- Two of these carry an outdoor 25 kVA dry-type transformer on a concrete pad. 4,000 a year; large dies are ruled out.
- Datum: the cabinet's middle, on the pad; x across, y to the rear.
- Pad: 1/2 in anchors at x ±233, y ±175.
- Cabinet floor: thin sheet, underside 86 mm up so that cooling air can enter. Its slots reach out to x ±192 and must stay open. It is bolted down by M8 at x ±233, y ±195.
- Core and coils stand on the floor on rubber pads at x ±233, y -90 and +160, with M10 bolts through the floor. All nuts are reached from the left and right.
- Stay under the cabinet, 574 x 426 mm.
- Load on one foot from core and coils: 574 N of weight. On the truck, add 1,150 N sideways at the top and 2,120 N downward from tipping. The cabinet's own load comes on top.

The foot has to hold the floor 86 mm up, put steel directly under the rubber pads and leave the nuts within reach. A channel does all three: web upright, flanges turned outward. With the web's back at x 208, the floor slots stay 16 mm clear, and a spanner enters from the side.

It is laser-cut and folded from 3.42 mm S235, then powder-coated. On the truck the web bends most at its base: 1,150 N x 83 mm + 2,690 N x 23 mm = 157 N m. Over the 423 mm length the section modulus is 423 x 3.42²/6 = 825 mm³, which gives 190 MPa against a yield of 235. The cabinet's share and the peaks near the bolts come on top, so this must be tested.

The core sits 35 mm behind the middle, so left and right feet would differ. I pierce the 11 mm holes at both 90 and 160 mm on each side of the middle, and one foot serves either side. The lower flange has 14.3 mm anchor holes, and an open slot at each end.

The part in build123d (millimetres):

```python
"""Foot, drawn as the right one: x = 0 is the back of its web, 208 mm from the cabinet's middle. Turned half round, it is the left one."""

from build123d import *

PLATE, PLATE_R = 3.42, 3.5  # steel of feet, rails, clamps and brackets
M5 = 5
M6 = 6
M8 = 8
M10 = 10
CLEAR = {M5: 5.5, M6: 6.6, M8: 9, M10: 11}
CASE_D = 423
FOOT_H = 86
CHANNEL_FLANGE = 44
GAUGE = 25
ANCHOR_D, ANCHOR_Y, ANCHOR_SLOT = 14.3, 175, 19  # holes and open slots for 1/2 in anchor bolts
FOOT_BOLT_Y = 195
PAD_Y = 125
CORE_Y = 35


def folded(points, thickness, radius, left=1.0):
    """Section of bent sheet along the points, with that share of its thickness on their left, and that inside radius."""
    line = [Vector(*p) for p in points]
    ways = [(b - a).normalized() for a, b in zip(line, line[1:])]
    normals = [Vector(-w.Y, w.X) for w in ways]
    mitres = [normals[0], *((a + b) / (1 + a.dot(b)) for a, b in zip(normals, normals[1:])), normals[-1]]
    right_face = [p - m * thickness * (1 - left) for p, m in zip(line, mitres)]
    left_face = [p + m * thickness * left for p, m in zip(line, mitres)]
    with BuildSketch() as section:
        Polygon(*right_face, *left_face[::-1], align=None)
        for on_right, on_left, a, b in zip(right_face[1:], left_face[1:], ways, ways[1:]):
            inner, outer = (on_left, on_right) if a.cross(b).Z > 0 else (on_right, on_left)
            fillet(section.vertices().sort_by_distance(inner)[0], radius)
            fillet(section.vertices().sort_by_distance(outer)[0], radius + thickness)
    return section.sketch


def channel(low, high, flange, thickness=PLATE, radius=PLATE_R):
    """Section of a channel with the back of its web on the upright axis."""
    return folded([(flange, high), (0, high), (0, low), (flange, low)], thickness, radius)


with BuildPart() as foot:
    with BuildSketch(Plane.XZ):
        add(channel(0, FOOT_H, CHANNEL_FLANGE))
    extrude(amount=CASE_D / 2, both=True)
    with BuildSketch():
        with Locations((GAUGE, -ANCHOR_Y), (GAUGE, ANCHOR_Y)):
            Circle(ANCHOR_D / 2)
        with Locations((GAUGE, -CASE_D / 2), (GAUGE, CASE_D / 2)):
            SlotOverall(2 * ANCHOR_SLOT, ANCHOR_D, rotation=90)
    extrude(amount=PLATE, mode=Mode.SUBTRACT)
    with BuildSketch(Plane.XY.offset(FOOT_H)):  # pierced alike from both ends, so that one foot serves either side
        with Locations(*[(GAUGE, s * (PAD_Y + t * CORE_Y)) for s in (-1, 1) for t in (-1, 1)]):
            Circle(CLEAR[M10] / 2)
        with Locations((GAUGE, -FOOT_BOLT_Y), (GAUGE, FOOT_BOLT_Y)):
            Circle(CLEAR[M8] / 2)
    extrude(amount=-PLATE, mode=Mode.SUBTRACT)

result = foot.part
```
